This plate is the chassis of a small robot car, 3,000 a year, used indoors and stored in a compartment 155 mm wide. From its centre, nose toward -y, it takes M3 screws for upper-deck standoffs at (±58.4, 23.6) and (±40.1, -48.6), motor blocks at (±25, -11) and (±25, -3), castor standoffs at (±13, 31) and (±13, 53) and nose standoffs at (±8, -62), and 2.9 mm screws for the battery box at (±33, 31.5) and the ranger's foot at (±6, -40). The 40 mm wheels, with their axle at y = -27.5 and inner faces at x = ±49, rise past the plate; leads with plugs up to 18 x 6 mm drop between the motor blocks, whose inner faces are at x = ±22.5; and a pressing hand puts 27 N on each rear standoff, carried by the castor.

Everything bolts to one flat plate, so a laser cuts it whole from 3 mm acrylic, with no tool to pay for.

The outline is a 139 mm circle. Ahead of y = 6.5 it narrows to 94 mm, which leaves 2 mm to each tyre, and the corners there are rounded by 4 mm so that no sharp notch starts a crack. A window of 35 x 32 mm passes the plugs and stays 5 mm clear of each motor block.

The load runs from the rear standoffs in to the castor's, 45 mm away. On the line of the castor's holes 52 mm of width remains: 27 x 45 / (52 x 3² / 6) = 16 MPa, against about 70 at break.

One hole size, 3.2 mm, clears both kinds of screw. Two spare holes lie at (±12, -55).

The part in CadQuery (millimetres):

```python
"""Lower deck."""

import math
import cadquery as cq

M3_CLEAR = 3.2
AXLE_Y = -27.5
BOLT_X = 20.5
BLOCK_X = 25
BLOCK_SCREW_PITCH = 8
DECK_D = 139
DECK_T = 3
RIM_CIRCLE, RIM_ANGLES = 126, (22, 50.5)
WAIST, NOTCH_Y, NOTCH_R = 94, 6.5, 4
WINDOW_W, WINDOW_L, WINDOW_Y = 35, 32, -6  # way for the leads
NOSE_Y = -62
NOSE_PITCH = 16
SPARE_Y, SPARE_PITCH = -55, 24
CASTOR_Y = 42
CASTOR_HOLES = (26, 22)
BOX_W = 59
BOX_FRONT = 2
BOX_POST_PITCH = 66
BOX_Y = BOX_FRONT + BOX_W / 2
RANGER_BACK_Y = -44.5
MOUNT_D = 9
MOUNT_SCREW_PITCH = 12
SIDES = (1, -1)  # the robot's left, then its right


def pair(pitch, y=0):
    return [(side * pitch / 2, y) for side in SIDES]


def corners(pitches, y=0):
    return [(a * pitches[0] / 2, y + b * pitches[1] / 2) for b in SIDES for a in SIDES]


def polar(radius, degrees):
    return radius * math.cos(math.radians(degrees)), radius * math.sin(math.radians(degrees))


def rim_holes(*angles):
    return [(side * x, y) for x, y in (polar(RIM_CIRCLE / 2, a) for a in angles) for side in SIDES]


STANDOFF_AT = rim_holes(RIM_ANGLES[0], -RIM_ANGLES[1])
NOSE_AT = pair(NOSE_PITCH, NOSE_Y)
BLOCK_SCREW_AT = corners((2 * BLOCK_X, BLOCK_SCREW_PITCH), AXLE_Y + BOLT_X)
CASTOR_AT = corners(CASTOR_HOLES, CASTOR_Y)
BOX_SCREW_AT = pair(BOX_POST_PITCH, BOX_Y)
MOUNT_SCREW_AT = pair(MOUNT_SCREW_PITCH, RANGER_BACK_Y + MOUNT_D / 2)

window = (
    cq.Workplane("XY", origin=(0, WINDOW_Y, 0))
    .rect(WINDOW_W, WINDOW_L)
    .extrude(DECK_T)
    .edges("|Z")
    .fillet(NOTCH_R)
)

result = (
    cq.Workplane("XY")
    .circle(DECK_D / 2)
    .extrude(DECK_T)
    .pushPoints(pair(WAIST + DECK_D, NOTCH_Y - DECK_D / 2))
    .rect(DECK_D, DECK_D)
    .cutThruAll()
    .edges("|Z")
    .fillet(NOTCH_R)
    .cut(window)
    .pushPoints(STANDOFF_AT + NOSE_AT + pair(SPARE_PITCH, SPARE_Y) + BLOCK_SCREW_AT)
    .circle(M3_CLEAR / 2)
    .cutThruAll()
    .pushPoints(CASTOR_AT + BOX_SCREW_AT + MOUNT_SCREW_AT)
    .circle(M3_CLEAR / 2)
    .cutThruAll()
)
```
